This rail closes the back of a rectangular machine frame and ties three side rails together. Measure from the left side rail's inner face, where the rail begins. An M12 screw comes through that side rail on the centreline and stands 19.5 mm proud. Two more side rails butt squarely against the front face, centred at 657.5 and 977.5 mm; each has an M12 thread, 25 mm deep, in the middle of its end. A corner post stands at 1000 mm and takes the far end on a bracket with an M8 screw in a T-slot. All rails are 45 mm square and level with each other. Nothing may stand out from the rear face, since cables run down past it. The middle joint brings down about 300 N of table and robot. On the lower of the machine's two rails a control cabinet of about 20 kg also hangs against the front face, by M6 screws in its T-slot at 82.5 and 582.5 mm; another rail below shares its weight. Two go in each machine, 24 a year.

I use 45 x 45 slotted profile in 6063-T6, sawn to 1000 mm, because the post's bracket needs a slot and the frame needs matching faces.

The left end is tapped M12 in the profile's own core, 25 mm deep for the 19.5 mm of screw. For the two butting rails I drill 13.5 mm holes right across at 657.5 and 977.5 mm. Each has a 19 mm counterbore, 14.5 mm deep. That is 1 mm below the slot's floor, so the head bears on the solid core and not on the slot's thin lips. A 12 mm high head ends 2.5 mm under the face. An M12 x 50 screw then reaches 19.5 mm into the next rail.

Bending is mild: 300 N at 657.5 mm gives 68 N m. The cabinet's 200 N, if this rail took it all, adds 23 N m there. Together that is about 14 MPa at the drilled section.

The part in FreeCAD (millimetres):

```python
"""Rear rail. It runs along z from its left end at z = 0; +x is its rear face and +y its top."""

import FreeCAD as App
import Part
from FreeCAD import Vector

PX = Vector(1, 0, 0)
PZ = Vector(0, 0, 1)
CLEAR = {12: 13.5}  # ISO 273 medium
EDGE_BREAK = 0.3

BAR = 45  # slotted profile 45 x 45, slot 10
HALF = BAR / 2
SLOT, LIP = 10, 4.5
CHAMBER, CHAMBER_DEEP = 20.2, 10
SLOT_FLOOR, SLOT_DEEP = 13.2, 13.5
CORE = 10.2  # tapping size for M12
VOID, SKIN, BAR_R = 8, 2.2, 3
CORE_THREAD = 25
CORE_SEAT = (19, 14.5)
WIDTH = 770
REAR_WIDTH = 1090
LEFT_X, RIGHT_X, WING_X = BAR, WIDTH - BAR, REAR_WIDTH - BAR  # the side rails lie inboard of the posts


def cross_bolts(side, *places):
    """Counterbored holes across a profile, for M12 screws into the core of another; they bear on its core, at 15 N m with threadlocker."""
    holes = []
    for s in places:
        start = Vector(0, 0, s) + side * HALF
        holes.append(Part.makeCylinder(CLEAR[12] / 2, BAR, start, side * -1))
        holes.append(Part.makeCylinder(CORE_SEAT[0] / 2, CORE_SEAT[1], start, side * -1))
    return holes


REAR_L = WING_X - LEFT_X
CORE_TAP = Part.makeCylinder(12 / 2, CORE_THREAD)
REAR_RAIL = REAR_L, [CORE_TAP] + cross_bolts(PX, RIGHT_X - LEFT_X - HALF, REAR_L - HALF)


def symmetric(*right):
    return [*right, *((-x, y) for x, y in reversed(right))]


def slot_outline():
    return symmetric((SLOT / 2, 1), (SLOT / 2, -LIP), (CHAMBER / 2, -LIP), (CHAMBER / 2, -CHAMBER_DEEP), (SLOT_FLOOR / 2, -SLOT_DEEP))


def make_profile(length):
    bar = Part.makeBox(BAR, BAR, length, Vector(-HALF, -HALF, 0))
    bar = bar.makeFillet(BAR_R, [e for e in bar.Edges if abs(e.CenterOfMass.z - length / 2) < 0.01])

    points = [Vector(x, HALF + y, 0) for x, y in slot_outline()]
    slot = Part.Face(Part.makePolygon(points + points[:1])).extrude(PZ * length)
    hollows = [slot.rotated(Vector(0, 0, 0), PZ, a) for a in range(0, 360, 90)]

    corners = (SKIN - HALF, HALF - SKIN - VOID)
    hollows += [Part.makeBox(VOID, VOID, length, Vector(x, y, 0)) for x in corners for y in corners]
    hollows.append(Part.makeCylinder(CORE / 2, length))
    for hollow in hollows:
        bar = bar.cut(hollow)
    return bar.Solids[0]


def make_bar(length, holes):
    bar = make_profile(length)
    ends = [f for f in bar.Faces if abs(f.CenterOfMass.z - length / 2) > length / 2 - 0.01]
    bar = bar.makeChamfer(EDGE_BREAK, [e for end in ends for e in end.OuterWire.Edges])
    for hole in holes:
        bar = bar.cut(hole)
    return bar


result = make_bar(*REAR_RAIL)
Part.show(result)
```
